- Protects a round encoder board at the end of a wheel motor on a site robot, and clamps it in place.
- Datum: the rim of the brake housing that it closes, 58 mm outside and 54 mm inside.
- The board lies on that rim's level and stands 1.6 mm proud of it. It is 53 mm across, with two 3.2 mm holes 45 mm apart on a level line, and parts up to 6 mm high on its outer side.
- M3 threads wait behind the board's holes, 19 mm below the rim and 5.5 mm deep.
- One 2.6 mm lead leaves at the edge, upward and 35° toward the castor's front.
- It hangs about 27 mm above the floor, in dust, grit and knocks from debris.
- 20 a year.

Two screws can do everything here: hold the cap, clamp the board and fix the housing behind it. So two 10 mm bosses inside the cap end 1.6 mm short of the rim. They press on the board just as the rims meet.

The screw heads sit in 6 mm counterbores, 4.5 mm deep, so debris can't strike them. That leaves 4.9 mm of plastic under each head, and an M3 × 30 then reaches 4.5 mm into the thread.

The cap is 58 mm across, flush with the housing, and 11 mm high with 2 mm walls. This leaves 7.4 mm behind the board for its 6 mm parts. A 1.5 mm chamfer on the outer edge helps it slide off what it hits.

I have it sintered from PA12, which is tough and needs no mould for twenty a year. A slot 3 mm wide, open at the rim, lets the lead be laid in with its plug already on; sealant closes it.

CAD program (CadQuery, mm):

```python
"""Encoder cap. Its rim is z = 0 and its closed end looks toward -z; on the robot x points down, and y to the castor's rear."""

import cadquery as cq

CLEAR = {2: 2.4, 3: 3.4, 4: 4.5, 5: 5.5}
BOARD_T = 1.6
ENCODER_PITCH = 45
CAP_D = 58
CAP_H = 11
CAP_WALL = 2
CAP_SEAT = 6.5
CAP_BOSS = 10

ENCODER_SCREWS = [(0, -ENCODER_PITCH / 2), (0, ENCODER_PITCH / 2)]
CAP_NOTCH = 215


def lead_notch(z, height):
    """Takes a lead; a bead of sealant, not drawn, grips it and closes the slot"""
    return (
        cq.Workplane("XY")
        .box(8, 3, height)
        .translate((CAP_D / 2, 0, z))
        .rotate((0, 0, 0), (0, 0, 1), CAP_NOTCH)
    )


bosses = (
    cq.Workplane("XY", origin=(0, 0, 1 - CAP_H))
    .pushPoints(ENCODER_SCREWS)
    .circle(CAP_BOSS / 2)
    .extrude(CAP_H - 1 - BOARD_T)
)

cap = (
    cq.Workplane("XY")
    .circle(CAP_D / 2)
    .extrude(-CAP_H)
    .faces("<Z")
    .edges()
    .chamfer(1.5)
    .faces(">Z")
    .workplane()
    .circle(CAP_D / 2 - CAP_WALL)
    .cutBlind(CAP_WALL - CAP_H)
    .union(bosses)
    .faces("<Z")
    .workplane(origin=(0, 0, -CAP_H))
    .pushPoints(ENCODER_SCREWS)
    .cboreHole(CLEAR[3], 6, CAP_H - CAP_SEAT)
    .cut(lead_notch(0, 11))
)

result = cap
```
